- Top cover of a cheap toy quadcopter; 100,000 a year. Datum: craft's centre, z = 0 at the joint, x outward along each of four arms.
- Lower shell: same X outline, 81 mm across the waist, 18 at the necks (x = 89), 28 at the pods (x = 113.1). Its lips rise 1.5 mm, 1.15 mm inside the outline. Posts at x = 35 and 63 have 3.8 mm sockets, floor z = 3, for 1.7 mm screws from below.
- Motor holder: 1.4 mm screws at x = 96, y = ±4.6, from z = -3.7; a 6.2 mm tube rises at x = 113.1.
- Motor: 7 mm round at x = 102.2, top z = 16.3, leads on top; mustn't creep up.
- Lamp board: hold down at x = 77 ± 7.2, z = -5.2.
- Guard: seats at z = 9; 1.4 mm screw at x = 125.5, 1.5 mm pegs at x = 121.1, y = ±8.
- Board leads arch to z = 15 near the centre.
- Propellers: turn about x = 113.1, 65.5 mm in radius; their blades sweep down to z = 21.

One ABS moulding covers the hull, with 0.9 mm walls to save weight. All its bosses hang straight down, so the mould opens without slides.

The two screw bosses on each arm end, 3.6 mm across, in the lower posts' sockets and so locate the shells as well. Their 1.35 mm pilots are 5.6 mm deep. Slimmer bosses reach down to clamp the motor holder, and two pins on each arm hold the lamp board.

A dome rises to 18.5 mm over the board's leads and has a small flat on top for the sprue. A hood of the same height covers each motor's tail, with a duct for its wires. Two ribs inside it end 0.1 mm over the can's rim, so the motor can't work its way up. The hood's side slots run open downward, so the core can form them.

Three raised seats on each pod take the guard. Scoops, gills and a fine groove across each neck complete the outside.

CAD program (CadQuery, mm):

```python
"""Upper shell."""

import math
import cadquery as cq

SPAN = 160  # between neighbouring rotors
ARM = SPAN / math.sqrt(2)  # centre to rotor
ROTORS = {"front right": (45, 1, 141), "front left": (135, -1, 43), "rear left": (225, 1, 114), "rear right": (315, -1, 3)}
WALL = 0.9  # of the shells
DRAFT = 1
PLAY = 0.1  # on each side, between mouldings that nest
FIT = 2 * PLAY  # of a peg in its hole
LEAD_IN = 0.3
POD_R = 14
DECK = 7  # top of a pod
BELLY = 11  # depth of the body
KEEL = 8  # depth of the outer arms and pods
CROWN = 14  # top of the body round the dome
SECTIONS = [
    (28.6, 28.6, -45, (10.5, CROWN), (9, BELLY)),
    (41, 18.7, -29, (8, 13.5), (6.5, BELLY)),
    (52, 14.2, -16, (6.5, 12.2), (5, BELLY)),
    (66, 11.5, -8, (5.2, 10.2), (4, KEEL)),
    (89, 9, 0, (4, 7.5), (3, KEEL)),
    (101, 11.2, 20, (3.6, DECK), (2.6, KEEL)),
    (ARM, POD_R, 0, (3.6, DECK), (2.4, KEEL)),
    (ARM + POD_R, 0, -90, (3.6, DECK), (2.4, KEEL)),
]
SHOULDER = {1: 0.92, -1: 1}  # how full the flank is: the upper one meets its deck in a soft crease
DOME_R, DOME_EDGE, DOME_TOP = 24.5, 15.2, 18.5
DOME_FLAT = 2  # radius of the flat for the gate
COLLAR_R, COLLAR_TOP = 26.6, 14.4  # ring round the dome
SCOOP = [(27.5, 9, 14.3), (31, 9, 11.2), (80, 2.5, 9)]  # trough along each arm: x, half width, height of its floor
SCOOP_SIDE = 4
GILL_AT, GILL_PITCH, GILL_W, GILL_L, GILL_FLOOR, GILL_SLANT = (52, 14.2), 2.7, 1.2, 3.8, 3.6, 16
SEAM_X, SEAM_W, SEAM_DEEP = 88, 0.7, 0.2  # groove across each neck
HOOD_R, HOOD_FACE = 5.8, 2.5  # cover over the motor's tail, cut open this far past the motor's axis
HOOD_VENT_W, HOOD_VENT_TOP = 1.6, 13.5  # an upright slot in each of its sides
HOOD_RIB_Y = 2.4  # two ribs under its top reach in this far and keep the motor down
DUCT_FOOT, DUCT_HEAD, DUCT_W = 89.5, 97.6, 4.2  # its tail, which covers the motor's leads
BODY_PILOT = 1.35
BODY_BOSS = 3.6
SMALL_PILOT = 1.1
SMALL_BOSS = 3.2
PILOT_DEEP = 5.6
POSTS_X = (35, 63)
POST_MEET = 3
NECK_X, NECK_Y = ARM - 17.1, 4.6  # the two screws that clamp a motor holder
TIP_X = 12.4
TIP_R = 1.9
MODULE = 0.3
PINION_TEETH = 9
GEAR_TEETH = 64
CENTRES = MODULE * (PINION_TEETH + GEAR_TEETH) / 2  # from a rotor's axis to its motor's
MOTOR_L = 20
MOTOR_Z = -3.7  # its front face, which looks down
TUBE_NECK = 6.2
GUARD_SEAT = 9
GUARD_EYE = 3.6
GUARD_PEG_AT = (8, 8)
GUARD_PEG = 1.5
LAMP_X = 77
LENS_WALL = 1.1
LAMP_BOARD = (17.4, 8.6, 0.8)
LENS_Z = WALL - KEEL
LAMP_TOP = LENS_Z + LENS_WALL + LAMP_BOARD[2]
LAMP_PIN_AT, LAMP_PIN_D = 7.2, 1.8  # pins of the upper shell that hold board and lens down
UP = (True, True, False)
SLOPE = math.tan(math.radians(DRAFT))
ARMS = [cq.Location((0, 0, 0), (0, 0, 1), heading) for heading, _, _ in ROTORS.values()]
ONTO_X = ARMS[-1]  # turns the first arm onto x


def polar(radius, angle):
    return cq.Vector(radius * math.cos(math.radians(angle)), radius * math.sin(math.radians(angle)), 0)


def both(x, y, z=0):
    """A place and its mirror image across x."""
    return [cq.Location((x, y, z)), cq.Location((x, -y, z))]


def placed(part, *places):
    """Copies of a part, one at each place."""
    solids = part.solids().vals()
    return cq.Workplane(obj=cq.Compound.makeCompound([solid.moved(place) for place in places for solid in solids]))


def post(diameter, start, end, draft=DRAFT / 2):
    """A drafted round along z that has this diameter at its free end."""
    root, way = diameter / 2 + abs(end - start) * math.tan(math.radians(draft)), 1 if end > start else -1
    return cq.Workplane(
        obj=cq.Solid.makeCone(root, diameter / 2, abs(end - start), cq.Vector(0, 0, start), cq.Vector(0, 0, way))
    )


def bore(diameter, mouth, floor, lead_in=LEAD_IN):
    """A straight hole along z with a lead-in at its mouth."""
    foot, way = cq.Vector(0, 0, mouth), cq.Vector(0, 0, 1 if floor > mouth else -1)
    hole = cq.Workplane(obj=cq.Solid.makeCylinder(diameter / 2, abs(floor - mouth), foot, way))
    return hole.union(cq.Workplane(obj=cq.Solid.makeCone(diameter / 2 + lead_in, diameter / 2, lead_in, foot, way)))


def pilot(diameter, mouth, floor):
    """A cored hole for a tapping screw, drafted, with its size at half depth."""
    foot, way = cq.Vector(0, 0, mouth), cq.Vector(0, 0, 1 if floor > mouth else -1)
    hole = post(diameter - abs(floor - mouth) * SLOPE * 0.6, mouth, floor, DRAFT * 0.6)
    lead = cq.Solid.makeCone(diameter / 2 + LEAD_IN, diameter / 2 - PLAY, LEAD_IN + PLAY, foot, way)
    return hole.union(cq.Workplane(obj=lead))


def rail(inward, height):
    """Cubic spans through one point of each section, level wherever two sections are equally high."""
    ways = [polar(1, heading) for _, _, heading, *_ in SECTIONS]
    normals = [cq.Vector(way.y, -way.x, 0) for way in ways]
    points = [cq.Vector(x, y, z) + normal * step for (x, y, *_), normal, step, z in zip(SECTIONS, normals, inward, height)]
    runs = [(b - a).Length for a, b in zip(points, points[1:])]

    def rates(values):
        steps = [(b - a) / run for a, b, run in zip(values, values[1:], runs)]
        return [0, *(2 * p * q / (p + q) if p * q > 0 else 0 for p, q in zip(steps, steps[1:])), 0]

    ways = [way + normal * across + cq.Vector(0, 0, up) for way, normal, across, up in zip(ways, normals, rates(inward), rates(height))]
    handles = [run / 3 / math.cos(math.radians(b[2] - a[2]) / 4) ** 2 for run, a, b in zip(runs, SECTIONS, SECTIONS[1:])]
    return [[points[k], points[k] + ways[k] * h, points[k + 1] - ways[k + 1] * h, points[k + 1]] for k, h in enumerate(handles)]


def along(span, t):
    """The point at t, from 0 to 1, of a cubic span."""
    weights = [(1 - t) ** 3, 3 * t * (1 - t) ** 2, 3 * t**2 * (1 - t), t**3]
    return sum((p * w for p, w in zip(span, weights)), cq.Vector(0, 0, 0))


def nearest(shapes, point):
    spot = cq.Vertex.makeVertex(*point.toTuple())
    return min(shapes, key=lambda shape: shape.distance(spot))


def flank(net, steps=12):
    """The face over four neighbouring spans, taken from a loft whose other sides lie inside the body."""
    wires = []
    for k in range(steps + 1):
        points = [along(span, k / steps) for span in net]
        foot, crest = points[0], points[-1]
        corner = cq.Vector(crest.x, crest.y, foot.z)
        wires.append(
            cq.Wire.assembleEdges(
                [cq.Edge.makeBezier(points), cq.Edge.makeLine(crest, corner), cq.Edge.makeLine(corner, foot)]
            )
        )
    middle = along([along(span, 0.5) for span in net], 0.5)
    return nearest(cq.Solid.makeLoft(wires).Faces(), middle)


def skin(side, inset=0):
    """The X lofted through SECTIONS, above (1) or below (-1) the joint; with an inset, the room inside it."""
    rolls = [row[3 if side > 0 else 4][0] - inset for row in SECTIONS]
    highs = [row[3 if side > 0 else 4][1] - inset for row in SECTIONS]
    rails = [
        rail([inset] * len(rolls), [0] * len(rolls)),
        rail([inset + high * SLOPE for high in highs], [side * high * 0.55 for high in highs]),
        rail([inset + roll * 0.4 for roll in rolls], [side * high * SHOULDER[side] for high in highs]),
        rail([inset + roll for roll in rolls], [side * high for high in highs]),
    ]
    faces, rim = [], []
    for net in zip(*rails):
        face = flank(net)
        foot = nearest(face.Edges(), along(net[0], 0.5))
        crest = nearest(face.Edges(), along(net[-1], 0.5))
        faces += [face, face.mirror("XZ")]
        rim += [foot, foot.mirror("XZ")]
        left, edges = net[-1], [crest, crest.mirror("XZ")]
        if math.isclose(left[0].z, left[-1].z):
            ends = [cq.Edge.makeLine(p, cq.Vector(p.x, -p.y, p.z)) for p in (left[0], left[-1]) if p.y > 0.01]
            faces.append(cq.Face.makeFromWires(cq.Wire.assembleEdges(edges + ends)))
        else:
            faces.append(cq.Face.makeRuledSurface(*edges))
    corners = [cq.Vector(*(arm * cq.Location(rails[-1][0][0])).toTuple()[0]) for arm in ARMS]
    middle = cq.Face.makeFromWires(cq.Wire.makePolygon(corners, close=True))
    joint = cq.Face.makeFromWires(cq.Wire.assembleEdges([edge.moved(arm) for arm in ARMS for edge in rim]))
    return cq.Solid.makeSolid(cq.Shell.makeShell([middle, joint, *(face.moved(arm) for arm in ARMS for face in faces)]))


def scoop(inset):
    sections = []
    for x, half, floor in SCOOP:
        low = floor - inset * 1.1
        sections.append(
            cq.Workplane("YZ", origin=(x - inset / 2, 0, 0))
            .bezier([(-half, low + SCOOP_SIDE), (0, low - SCOOP_SIDE), (half, low + SCOOP_SIDE)])
            .lineTo(half, DOME_TOP + 2)
            .lineTo(-half, DOME_TOP + 2)
            .close()
            .val()
        )
    return cq.Workplane(obj=cq.Solid.makeLoft(sections, True))


def dome(inset):
    """The dome; the outer one stands in its collar."""
    radius, edge, top, base = DOME_R - inset, DOME_EDGE - inset * 0.7, DOME_TOP - inset, CROWN - 3
    rise = top - edge
    cap = (
        cq.Workplane("XZ")
        .moveTo(DOME_FLAT, top)
        .radiusArc((radius - 0.7, edge), ((radius - 0.7) ** 2 - DOME_FLAT**2 + rise**2) / (2 * rise))
        .lineTo(radius, COLLAR_TOP - inset / 2)
    )
    collar = [] if inset else [(COLLAR_R - 0.5, COLLAR_TOP), (COLLAR_R + 1, base)]
    for point in collar or [(radius + 0.5, base)]:
        cap = cap.lineTo(*point)
    return cap.lineTo(0, base).lineTo(0, top).close().revolve(360, (0, 0, 0), (0, 1, 0))


def hood(inset, closed=True):
    """The cover over a motor, with the duct for its leads; without its face it is the room that the motor stands in."""
    x, top, base = ARM - CENTRES, DOME_TOP - inset, DECK - 2
    cover = (
        post(2 * (HOOD_R - inset) - 0.4, base, top, DRAFT)
        .faces(">Z")
        .edges()
        .fillet(1.3 - inset)
        .translate((x, 0, 0))
    )
    sections = [
        cq.Workplane("XY", origin=((start + x) / 2, 0, z)).rect(x - start, 2 * (half - inset)).val()
        for z, start, half in (
            (base, DUCT_FOOT - 1 + inset * 1.2, DUCT_W / 2 + 0.3),
            (top - 0.1, DUCT_HEAD + inset * 0.6, DUCT_W / 2),
        )
    ]
    cover = cover.union(cq.Workplane(obj=cq.Solid.makeLoft(sections, True)))
    if closed:
        face = cq.Plane((x + HOOD_FACE, 0, DOME_TOP), (0, 1, 0), (1, 0, SLOPE))
        cover = cover.cut(cq.Workplane(face).rect(60, 60).extrude(20))
    return cover


def upper_body(inset=0):
    """The upper shell as a solid, with dome, scoops and hoods."""
    return (
        cq.Workplane(obj=skin(1, inset))
        .cut(placed(scoop(inset), *ARMS))
        .union(dome(inset))
        .union(placed(hood(inset, closed=inset < WALL), *ARMS))
    )


def upper_openings():
    """Gills, and the holes of one pod for shaft tube and guard."""
    rim = SECTIONS[2][2]
    places = [cq.Vector(*GILL_AT, 0) + polar(GILL_PITCH * k, rim) for k in (-1, 0, 1)]
    gills = (
        cq.Workplane("XY", origin=(0, 0, GILL_FLOOR))
        .pushPoints([(p.x, p.y) for p in places])
        .slot2D(2 * GILL_L, GILL_W, 90 + rim + GILL_SLANT)
        .extrude(CROWN, taper=-DRAFT)
        .mirror("XZ", union=True)
    )
    peg_hole = bore(GUARD_PEG + FIT, GUARD_SEAT, GUARD_SEAT - PILOT_DEEP + 1)
    return (
        gills.union(post(TUBE_NECK + FIT, DECK + 1, DECK - 2).translate((ARM, 0, 0)))
        .union(pilot(SMALL_PILOT, GUARD_SEAT, GUARD_SEAT - PILOT_DEEP).translate((ARM + TIP_X, 0, 0)))
        .union(placed(peg_hole, *both(ARM + GUARD_PEG_AT[0], GUARD_PEG_AT[1])))
    )


def hood_vents():
    """The two slots of one hood; they are open downward, so that the core forms them."""
    x, tall = ARM - CENTRES, HOOD_VENT_TOP - DECK + 1.5
    foot = HOOD_VENT_W / 2 + DECK * SLOPE
    head = foot - tall * SLOPE
    return (
        cq.Workplane("XZ", origin=(x, HOOD_R + 1, HOOD_VENT_TOP))
        .polyline([(-foot, -tall), (foot, -tall), (head, 0), (-head, 0)])
        .close()
        .extrude(2 * (HOOD_R + 1))
        .edges("|Y")
        .edges(">Z")
        .fillet(HOOD_VENT_W * 0.4)
        .intersect(hood(0))
    )


def hood_ribs():
    """They stand just over the rim of the motor's can."""
    foot = MOTOR_Z + MOTOR_L + PLAY
    rib = cq.Workplane("XY").box(WALL, HOOD_R - WALL - HOOD_RIB_Y, DOME_TOP - WALL / 2 - foot, centered=UP)
    return placed(rib, *both(ARM - CENTRES, (HOOD_RIB_Y + HOOD_R - WALL) / 2, foot))


def upper_bosses():
    """What hangs inside one arm of the upper shell: screw bosses, and two pins over the lamp."""
    body_boss = post(BODY_BOSS, CROWN, POST_MEET).cut(pilot(BODY_PILOT, POST_MEET, POST_MEET + PILOT_DEEP))
    small_boss = post(SMALL_BOSS, CROWN, MOTOR_Z).cut(pilot(SMALL_PILOT, MOTOR_Z, MOTOR_Z + PILOT_DEEP))
    pin = post(LAMP_PIN_D, CROWN, LAMP_TOP)
    return (
        placed(body_boss, *[cq.Location((x, 0, 0)) for x in POSTS_X])
        .union(placed(small_boss, *both(NECK_X, NECK_Y)))
        .union(placed(pin, cq.Location((LAMP_X - LAMP_PIN_AT, 0, 0)), cq.Location((LAMP_X + LAMP_PIN_AT, 0, 0))))
    )


seam = (
    cq.Workplane("XY", origin=(SEAM_X, 0, 1))
    .box(SEAM_W, 2 * POD_R, DECK + 1, centered=UP)
    .cut(cq.Workplane(obj=skin(1, SEAM_DEEP).moved(ONTO_X)))
)

# three raised seats for a guard
seats = (
    post(2 * TIP_R - 0.2, 0, GUARD_SEAT, DRAFT * 0.7)
    .translate((ARM + TIP_X, 0, 0))
    .union(placed(post(GUARD_EYE - 0.2, 2, GUARD_SEAT, DRAFT), *both(ARM + GUARD_PEG_AT[0], GUARD_PEG_AT[1])))
)

room = placed(upper_body(WALL / 2), ONTO_X).union(
    cq.Workplane("XY", origin=(0, 0, -KEEL)).box(2 * ARM, 2 * POD_R, KEEL, centered=UP)
)
inside = upper_bosses().intersect(room).union(hood_ribs())

shell = (
    upper_body()
    .union(placed(seats, *ARMS))
    .cut(upper_body(WALL))
    .union(placed(inside, *ARMS))
    .cut(placed(upper_openings(), *ARMS))
    .cut(placed(seam, *ARMS))
    .cut(placed(hood_vents(), *ARMS))
)

result = shell
```
